Please draw the top panel of a small robot frame. It carries the on-off push switch and braces the face panel against the two side plates.

Take the front of the face panel as y = 0 and the middle of the robot as x = 0. The face panel is 3 mm thick, with a level slot of 11.2 x 3.2 mm on the middle line. The side plates come up from below at x = ±12.5, each with a tab 11 mm long and 3 mm thick centred at y = 18; the plates end at y = 32. The switch is 18 x 12 mm, centred at y = 33, and its two terminal eyes lie at x = ±14. They take 2.3 x 4 screws, which also clamp the wires.

A finger presses the button with about 3 N. Arms turn past at x = ±33.5. Quantity: 20,000 a year.

The roof has one neighbour in front and two below, and all three joints work in a flat panel. I laser-cut it from 3 mm plywood.

At the front an 11 mm tab enters the face panel. Its 1.5 mm slit takes a screw driven from the front, which draws the face back against the roof. The side plates come up through two slots of 3.2 x 11.2 mm.

The switch needs no bracket: two 1.6 mm pilot holes at x = ±14 let the 2.3 mm screws cut their own thread and clamp terminal and wire together. The button sits only 1 mm behind the ends of the side plates, so a 3 N press hardly bends the panel.

The panel is 45 mm wide, 11 mm clear of each arm, and runs back to y = 43, which leaves 4 mm behind the switch. Its corners have a 4 mm radius.

The part in build123d (millimetres):

```python
"""Roof."""

from build123d import *

PLY = 3
TAB_W = 11
TAB_SHORT = 0.5  # the tab ends under the face, so that the screw head clamps on thin stock too
TAB_LEAD = 0.4  # lead-in on the tab's corners
PLAY = 0.2
SLIT_W = 1.5
SLIT_DEPTH = 7.5  # from the face that the screw head bears on
PILOT_D = 1.6
SIDE_X = 12.5
ROOF_TAB_Y = 18
ROOF_W, ROOF_L, ROOF_R = 45, 40, 4
SWITCH_Y = 33
TERMINAL_X = 14
ON_EDGE = (Align.CENTER, Align.MIN)


def slit_tabs(places):
    """Adds to the open sketch a slit tab at each place, pointing along that place's y."""
    half, end = TAB_W / 2, PLY - TAB_SHORT
    with Locations(*places):
        Polygon((-half, -SLIT_W), (half, -SLIT_W), (half, end - TAB_LEAD), (half - TAB_LEAD, end),
                (TAB_LEAD - half, end), (-half, end - TAB_LEAD), align=None)
        with Locations((0, PLY - SLIT_DEPTH)):
            Rectangle(SLIT_W, SLIT_DEPTH, align=ON_EDGE, mode=Mode.SUBTRACT)


def side_slots(y):
    """Cuts from the open sketch the two slots for one pair of the side plates' tabs."""
    with Locations((-SIDE_X, y), (SIDE_X, y)):
        Rectangle(PLY + PLAY, TAB_W + PLAY, mode=Mode.SUBTRACT)


with BuildPart() as roof:
    with BuildSketch():
        with Locations((0, PLY)):
            RectangleRounded(ROOF_W, ROOF_L, ROOF_R, align=ON_EDGE)
        slit_tabs([Location((0, PLY), 180)])
        side_slots(ROOF_TAB_Y)
        with Locations((-TERMINAL_X, SWITCH_Y), (TERMINAL_X, SWITCH_Y)):
            Circle(PILOT_D / 2, mode=Mode.SUBTRACT)
    extrude(amount=PLY)

result = roof.part
```
